- A loose tray on the floor of a robot's goods compartment. Food bags and cups stand on it; it keeps spills in and lifts out for washing.
- Must hold a litre as it lies, and offer a flat floor for a bag 210 × 280.
- Compartment: 280 wide at the mouth, narrowing by 1 degree a side to the back wall, 359.8 further in. Floor corners R15.
- The floor falls 1 degree toward the mouth.
- A sill, 5 thick and 26 high, closes the mouth's lower edge. The tray must stay behind it and lift out over it.
- Load: 7.5 kg, spread by the goods; the floor beneath supports it.
- Hot drinks, grease, dishwasher.
- 4,000 a year, two in each robot.

Washing and hot grease point to polypropylene. The shape is a shallow dish of even thickness, so I vacuum-form it from 2 mm sheet; the tool has one side and costs far less than an injection mould.

The dish is 20 high with walls leaning 15 degrees, which releases it easily and lets trays stack. Its flat floor is about 234 × 316. Level it would hold some 1.4 litres; the compartment's slope takes about 0.2, which leaves 1.2.

A flat rim, 6 wide, stiffens the edge. Overall the tray is 264 × 346. That leaves 1.8 a side at the narrow rear end, and 4.4 to both back wall and sill. The rim lies above the compartment's R15 corners and so doesn't ride up on them, and 6 below the sill's top, which keeps the tray in.

CAD program (CadQuery, mm):

```python
"""Spill tray."""

import cadquery as cq

tray_size, tray_t, tray_rim = (244, 326, 20), 1.8, 6


def rounded(w, h, r):
    return cq.Sketch().rect(w, h).vertices().fillet(r)


def tray_body(inset):
    """The tray's underside, or with an inset its hollow."""
    w, l, h = tray_size
    # drawn mouth down, then turned over
    return (
        cq.Workplane("XY")
        .placeSketch(rounded(w + 8 - 2 * inset, l + 8 - 2 * inset, 24 - inset))
        .extrude(h - inset, taper=15)
        .faces(">Z")
        .edges()
        .fillet(5 - inset)
        .rotate((0, 0, 0), (1, 0, 0), 180)
        .translate((0, 0, h))
    )


w, l, h = tray_size
rim = (
    cq.Workplane("XY", origin=(0, 0, h - tray_t))
    .placeSketch(rounded(w + 8 + 2 * tray_rim, l + 8 + 2 * tray_rim, 1))
    .extrude(tray_t)
)
tray = tray_body(0).union(rim).cut(tray_body(tray_t))
mouth = tray.faces(">Z").val().innerWires()[0]
tray = tray.newObject(mouth.Edges()).fillet(tray_t)

result = tray
```
